A round camera housing on a robot's mast has eight windows. Cameras and infrared lamps sit behind them in turn, and passers-by should not see which is which.

Each window, measured from the housing's axis:
- Outside of the housing: 101 mm in diameter.
- Pocket with round ends, 22 wide and 32 high, with a flat floor 47.2 mm from the axis.
- Opening in that floor: 18 × 28 mm, also with round ends.
- Nothing may stand proud of the housing, and water should not collect in a deep recess.
- Rain, sun, wiping with a cloth.
- Eight a robot, 1,600 a year.

Smoked acrylic hides what is behind it and stands sunlight. The tint has to pass near infrared, or the lamps are useless; that goes on the order for the sheet.

A flat pane is enough. At the pocket's sides, 11 mm from its middle, the housing's surface lies 49.3 mm from the axis. With 2 mm of thickness on the 47.2 floor, the pane comes to 49.2: flush at the sides, and only 1.3 mm back in the middle. A curved pane would need a forming tool for that small gain.

The outline is 21.6 × 31.6 mm with round ends, which leaves 0.2 mm all round for adhesive and a ledge almost 2 mm wide to bond on. Laser cutting leaves a clean edge.

The model, in build123d:

```python
"""Ring pane. z = 0 is its inner face, on the pocket's floor 47.2 from the housing's axis; z points outward and y up."""

import math
from build123d import *

PITCH = {2: 0.4, 2.5: 0.45, 3: 0.5, 4: 0.7, 5: 0.8, 6: 1, 8: 1.25, 12: 1.75, 16: 2}  # ISO 261 coarse


def tan(angle):
    return math.tan(math.radians(angle))


WINDOW = (22, 32)
PANE_T = 2


def spot(at, way, x=None):
    """A place whose z points along way."""
    return Plane(origin=at, z_dir=way, x_dir=x).location


def oblong(length, width, radius=0, centre=(0, 0), plane=Plane.XY):
    with BuildSketch(plane) as sketch:
        with Locations(centre):
            if length == width <= 2 * radius:
                Circle(length / 2)
            elif 2 * radius >= min(length, width):
                SlotOverall(max(length, width), min(length, width), rotation=90 * (width > length))
            elif radius:
                RectangleRounded(length, width, radius)
            else:
                Rectangle(length, width)
    return sketch.sketch


def drilled(holes):
    """Cuts holes; a blind thread is drilled three pitches deeper and ends in the drill's point."""
    cutters = []
    for hole in holes:
        r, lead = hole.d / 2, hole.d / 4
        mouth = [(hole.countersink / 2, -lead), (hole.countersink / 2, 0), (r, hole.countersink / 2 - r)] if hole.countersink else [(r, -lead)]
        floor = [(0, hole.depth)]
        if hole.kind == "blind tap":
            core, deep = r - PITCH[hole.d] / 2, hole.depth + 3 * PITCH[hole.d]
            floor = [(core, hole.depth), (core, deep), (0, deep + core * tan(31))]
        elif "blind" in hole.kind:
            core, deep = r - 0.1 * ("ream" in hole.kind), hole.depth + 0.8
            floor = [(core, hole.depth)] * (core < r) + [(core, deep), (0, deep + core * tan(31))]
        section = Face(Wire.make_polygon([(u, 0, v) for u, v in [(0, -lead), *mouth, (r, hole.depth), *floor]]))
        cutters.append(spot(hole.at, hole.along) * Solid.revolve(section, 360, Axis.Z))
    add(cutters, mode=Mode.SUBTRACT)


def slab(length, width, height, radius=0, centre=(0, 0), z=0, mode=Mode.ADD):
    extrude(oblong(length, width, radius, centre, Plane.XY.offset(z)), height, mode=mode)


size = (WINDOW[0] - 0.4, WINDOW[1] - 0.4, PANE_T)
radius = WINDOW[0]
holes = ()
centre = (0, 0)

with BuildPart() as piece:
    slab(*size, radius, centre)
    if holes:
        drilled(holes)

result = piece.part
```
